- Closes the filler of a 10 litre spray tank on a drone; opened in wet gloves at every refill.
- Datum: the neck's top lip. The neck has a 96 mm bore, a lip 102 mm across outside and a male thread, 107 mm with 4 mm pitch, from 3 to 17.3 mm below the lip. A lug on it begins 21.5 mm below.
- A 2 mm foam ring, 104 mm outside, seals on the lip when pressed to 1.4 mm. It must stay in the cap when that is off.
- A breather with an M12 stem, 10 mm long below its shoulder, goes through the middle. It also holds the 28 mm eye of a 2 mm rubber tether, 14 mm wide, on top, and has a 5 mm nut below. Its shoulder, 16 mm across, stands on the cap through a hole in the eye, so the eye takes up none of the stem and the cap turns freely in it.
- Liquid sloshes against it in flight.
- Crop chemicals and sun.
- 2,000 a year.

Polypropylene stands crop chemicals and moulds well. Plain polypropylene turns brittle in the sun, so it must be a black, UV-stabilised grade. The female thread would need an unscrewing core, which is dear for 2,000 caps a year, so the cap is moulded with a plain bore and the thread is cut on a lathe.

The top is 3 mm thick. With the 5 mm nut below, that uses 8 mm of the breather's 10 mm stem. The skirt makes the cap 25 mm high and ends 0.9 mm above the neck's lug. About 14 mm of thread engages, or 3.5 turns.

The bore above the thread is 103 mm, so the 104 mm seal is held by its own squeeze. Outside, the cap is 116 mm across its rim and 113 to 114 mm above it, with twelve scallops 1.3 to 1.4 mm deep for wet gloves; nearly 2 mm of wall remains behind them. The top has shallow panels, leaving a flat land where the tether's eye and strip lie.

CAD program (CadQuery, mm):

```python
"""Filler cap."""

import math
import cadquery as cq

WALL = 3
DRAFT = 1
NECK_D = 107
NECK_CORE = 103
CAP_D = 116
CAP_H = 25
CAP_THREAD = 17.5
CAP_SCALLOPS = 12
VENT_HOLE = 12.5
CAP_SKIRT = 3.3
TETHER_W = 14
TETHER_EYE = 28


def lean(angle, length=1):
    return length * math.tan(math.radians(angle))


def peg(at, d, length, draft):
    """A round boss or hole that starts with diameter d and narrows by its draft."""
    return cq.Solid.makeCone(d / 2, d / 2 - lean(draft, length), length, cq.Vector(*at))


def make_filler_cap(machined=True):
    """Its top is at z = 0."""
    # The thread is cut after moulding
    r, core = CAP_D / 2, NECK_CORE / 2
    start, end = CAP_SKIRT - CAP_H, CAP_THREAD - CAP_H
    bore = [(NECK_D / 2 + 0.5, -CAP_H), (NECK_D / 2 + 0.3, start)]
    bore += [(NECK_D / 2, start), (NECK_D / 2, end), (core, end), (core, -WALL)] if machined else [(core - 0.2, start), (core - 0.5, -WALL)]
    cap = (
        cq.Workplane("XZ")
        .polyline([(0, 0), (r - 4, 0), (r - 1.5, -2.5), (r - 1, 3 - CAP_H), (r, 2.5 - CAP_H), (r, -CAP_H), *bore, (0, -WALL)])
        .close()
        .revolve(360, (0, 0), (0, 1))
    )
    scallop = peg((0, 0, 6 - CAP_H), 50, CAP_H, -DRAFT)
    scallops = (
        cq.Workplane("XY")
        .polarArray(r + 22.5, 15, 360, CAP_SCALLOPS)
        .eachpoint(lambda loc: scallop.moved(loc), True)
    )
    panels = (
        cq.Workplane("XY")
        .circle(r - 12)
        .circle(TETHER_EYE / 2 + 5)
        .extrude(-0.8)
        .cut(cq.Workplane("XY").rect(CAP_D, TETHER_W + 2).extrude(-0.8))
        .cut(cq.Workplane("XY").rect(TETHER_W + 2, CAP_D).extrude(-0.8))
        .edges("|Z")
        .fillet(3)
    )
    vent = cq.Workplane(obj=peg((0, 0, -WALL), VENT_HOLE, WALL, DRAFT))
    return cap.cut(scallops).cut(panels).cut(vent)


result = make_filler_cap()
```
